This carriage runs inside the robot's beam and carries the Z unit in front of it. Datum: rail seats, midway between the rails; "out" is toward the front.

- Four guide blocks: tops 16 out, centres ±38 along and ±31 across, M3 on 20 x 25 mm.
- Beam walls at ±49 across; lips begin 27 out. A fixed cover, 29 to 33 out, leaves slots from 37 to 47 across, above and below. Extruded faces need 1.5 mm at the sides.
- Z unit: face 39 out, M4 at ±9 along, ±42 across, 3 mm dowels between.
- Belt anchor: top 21 out, two M4 at ±9 along, 1.5 across.
- The idler fork, 29 mm wide, stands 20 out. Its lock screws stand 25.6 out and come up to 6 mm under the carriage's end as a bumper gives way.
- Travel 500 between columns 672 apart, with a 20 mm bumper (M4 stud) at each end and a sensor flag.

It moves 11 kg at 800 mm/s; 120 N acts at the bit, 195 out.

The Z unit must be held through two narrow slots, so the carriage is a plate with two arms, milled in one piece from 6061-T6. Bolted-on arms would add joints just where the head's position is decided.

The plate is 120 mm long. With bumpers and travel that makes 660 of the 672 mm, 6 mm spare at each end. It is 95 mm wide and fills 16 to 26 mm out.

The arms are 48 mm long and 7 mm thick, with 1.5 mm a side in the slots. The push of 120 N acts 156 mm beyond their faces: 18.7 N m, or 223 N on each arm across 84 mm.

A channel 30 mm wide and 5 mm deep passes over the fork with 1 mm to spare. A notch 9 mm deep in the idler end clears its lock screws. The guide blocks' screws are sunk 3.5 mm, and the anchor's are countersunk.

The model, in CadQuery:

```python
"""X carriage. Origin at the brief's datum: X runs along, away from the idler, Y across, down the machine, and Z out."""

import math
import cadquery as cq

SIDES = (-1, 1)
PITCH = {3: 0.5, 4: 0.7}
CLEARANCE = {3: 3.4, 4: 4.5}
COUNTERBORE = {3: 6}
DOWEL_GRIP = 0.012

BEAM_HALF = 52
BEAM_SLOT = (37, 47)
RAW_GAP = 1.5
BLOCK_HEIGHT = 16
BLOCK_HOLES = (20, 25)
RAIL_OFFSET = 31
BLOCK_OFFSET = 38
CARRIAGE_HALF, CARRIAGE_TOP, CHANNEL_HALF, CHANNEL_TOP = 60, 26, 15, 21
BUMPER_D = 12
FLAG_HEIGHT = 21
FORK_NOTCH = 9
ARM_HALF, ARM_Y, ARM_TOP = 24, (BEAM_SLOT[0] + RAW_GAP, BEAM_SLOT[1] - RAW_GAP), 39
ARM_MID = sum(ARM_Y) / 2


def block(x, y, z):
    """A box centred on x = 0 and y = 0, of widths x and y, between the two heights of z."""
    return cq.Workplane("XY", origin=(0, 0, z[0])).box(x, y, z[1] - z[0], centered=(True, True, False))


def tap(body, mouths, d, reach):
    """Blind tapped holes for screws that reach that far into the part, with room for the tap."""
    pitch = PITCH[d]
    depth = math.ceil(2 * (reach + 1.6 * pitch)) / 2
    body = body.cut(mouths.circle(d / 2).extrude(-depth))
    return body.cut(mouths.circle((d - pitch) / 2).extrude(-depth - 2 * pitch))


part = block(2 * CARRIAGE_HALF, 2 * (BEAM_HALF - 3 - RAW_GAP), (BLOCK_HEIGHT, CARRIAGE_TOP))
for s in SIDES:  # the arms reach through the slots above and below the cover
    arm = block(2 * ARM_HALF, ARM_Y[1] - ARM_Y[0], (CARRIAGE_TOP, ARM_TOP))
    part = part.union(arm.translate((0, s * ARM_MID, 0)))

# passes over pulley and fork
part = part.cut(block(2 * CARRIAGE_HALF, 2 * CHANNEL_HALF, (BLOCK_HEIGHT, CHANNEL_TOP)))

# clears the fork's screws
notch = block(2 * FORK_NOTCH, 2 * CHANNEL_HALF, (CHANNEL_TOP, CARRIAGE_TOP)).edges("|Z").fillet(8.5)
part = part.cut(notch.translate((-CARRIAGE_HALF, 0, 0)))

# screws into the rail blocks, M3x10
block_screws = [
    (i * BLOCK_OFFSET + a * BLOCK_HOLES[0] / 2, j * RAIL_OFFSET + b * BLOCK_HOLES[1] / 2)
    for i in SIDES
    for j in SIDES
    for a in SIDES
    for b in SIDES
]
top = cq.Workplane("XY", origin=(0, 0, CARRIAGE_TOP))
part = part.copyWorkplane(top).pushPoints(block_screws).cboreHole(CLEARANCE[3], COUNTERBORE[3], 3.5)

# countersunk belt anchor screws, M4x12
part = (
    part.copyWorkplane(top)
    .pushPoints([(-9, 1.5), (9, 1.5)])
    .cskHole(CLEARANCE[4], 4 + 2 * 0.62 * 4, 90)
)

# flag screws, M3x5 through a 1 mm flag
idler_end = cq.Workplane("ZY", origin=(-CARRIAGE_HALF, 0, 0))
flag_screws = [(FLAG_HEIGHT, -RAIL_OFFSET + y) for y in (6, 12.5)]
part = tap(part, idler_end.pushPoints(flag_screws), 3, 5 - 1)

# bumper studs, M4x8: each meets a column; the one at the idler end leaves room for the flag
stud_z = CARRIAGE_TOP - BUMPER_D / 2
far_end = cq.Workplane("YZ", origin=(CARRIAGE_HALF, 0, 0))
part = tap(part, idler_end.pushPoints([(stud_z, RAIL_OFFSET)]), 4, 8)
part = tap(part, far_end.pushPoints([(-RAIL_OFFSET, stud_z)]), 4, 8)

# Z body screws, M4x12 through 3.5 mm
arm_top = cq.Workplane("XY", origin=(0, 0, ARM_TOP))
part = tap(part, arm_top.rarray(2 * 9, 2 * ARM_MID, 2, 2), 4, 12 - 3.5)

# dowel holes, with a lead-in chamfer at the mouth
dowel_d = 3 - DOWEL_GRIP
part = (
    part.copyWorkplane(arm_top)
    .pushPoints([(0, -ARM_MID), (0, ARM_MID)])
    .cskHole(dowel_d, dowel_d + 2 * 0.3, 90, depth=8)
)

result = part
```
